Inside a pipe shear, short links carry the piston's thrust to the blades. Each end of a link pair needs a pivot pin. The pair straddles a 24 mm thick lug.

What it passes through, from the outer face inward:
- outer link, 9 mm, bore 29.96 mm, which must hold the pin fast;
- lug, 24 mm, bore 30.06 mm;
- inner link, 9 mm, bore 30.06 mm;
- four gaps of 0.05 mm, so 42.2 mm in all.

A plate stands only 0.85 mm beyond the outer link. Beyond the inner link there are 24 mm free, and this side can be reached for greasing with an M6 nipple. The inner link must come off for service.

The link pair carries up to 131 kN, while the lug swings by tens of degrees under load. Grit gets in. 600 pins a year.

With 0.85 mm beside the outer link there is no room for a head, so the pin is pressed into that link and ends flush with it. On the inner side a standard 30 × 1.5 mm circlip holds the other link, in a 28.6 mm groove that begins at 42.2 mm. The pin is 47 mm long, which leaves a 3.2 mm shoulder outside the groove.

In double shear it sees 65,500 / 687 = 95 MPa. Bending is harder on it: 65.5 kN × 10.5 mm gives about 260 MPa. The lug bears on it with 131,000 / (30 × 24) = 182 MPa. I turn it from quenched and tempered 42CrMo4. At its 300 HB or so the running surface would gall and wear under that pressure with grit in the joint, so I have it induction-hardened to 55 HRC, 1.5 mm deep, before I grind it. The hard band runs from 6 to 36 mm from the flush end: it covers the lug with about 3 mm to spare on either side, and leaves the clip's groove and the thread tough.

Grease enters an M6 thread in the clip's end, follows a 5 mm drilling and leaves by a 3 mm cross hole in the middle of the lug. Chamfers of 1 mm lead the pin in.

CAD program (CadQuery, mm):

```python
"""Toggle pin. Grease goes in at the clip's end and comes out in the middle."""

import math
import cadquery as cq

PITCH = {3: 0.5, 4: 0.7, 5: 0.8, 6: 1, 8: 1.25, 10: 1.5, 12: 1.75, 16: 2, 20: 1.5, 22: 1.5, 24: 1.5, 25: 1.5, 26: 1.5, 32: 1.5, 45: 1.5, 70: 2}
LEAD_IN = 1
NIPPLE, GREASE_HOLE = 6, 3  # diameters of the nipple's thread and of the cross hole
JAW_T = 24
JAW_PLAY = 0.05
TOGGLE_PIN = 30
TOGGLE_T = 9
TOGGLE_STACK, CIRCLIP = JAW_T + 2 * TOGGLE_T + 4 * JAW_PLAY, (37, 28.6, 1.5)  # DIN 471 30 x 1.5: outside, groove, thickness
TOGGLE_PIN_L = round(TOGGLE_STACK) + 5
TOGGLE_GREASE_WAY, CIRCLIP_GROOVE = (NIPPLE, 8, 28), 1.6


def spin(profile):
    """Revolves a profile of (radius, z) about Z."""
    return cq.Workplane("XZ").polyline(profile).close().revolve(360, (0, 0, 0), (0, 1, 0))


ORIGIN = [(0, 0)]


def tapped_bore(d, depth, drilled):
    """The profile of a blind tapped hole, from the drill's point to its mouth at z = 0."""
    core = (d - PITCH[d]) / 2
    return [(0, drilled + core * math.tan(math.radians(20))), (core, drilled), (core, depth), (d / 2, depth), (d / 2, 0)]


r, groove, top = TOGGLE_PIN / 2, CIRCLIP[1] / 2, TOGGLE_STACK + CIRCLIP_GROOVE
# 42CrMo4, quenched and tempered; induction-hardened to 55 HRC, 1.5 deep, from z = 6 to 36, then ground
pin = spin([(0, 0), (r - LEAD_IN, 0), (r, LEAD_IN), (r, TOGGLE_STACK), (groove, TOGGLE_STACK), (groove, top), (r, top), (r, TOGGLE_PIN_L - LEAD_IN),
            (r - LEAD_IN, TOGGLE_PIN_L), (0, TOGGLE_PIN_L)])
pin = pin.cut(spin([(x, TOGGLE_PIN_L - z) for x, z in tapped_bore(*TOGGLE_GREASE_WAY) + ORIGIN]))
pin = pin.cut(cq.Workplane("YZ").center(0, TOGGLE_STACK / 2).circle(GREASE_HOLE / 2).extrude(TOGGLE_PIN))

result = pin
```
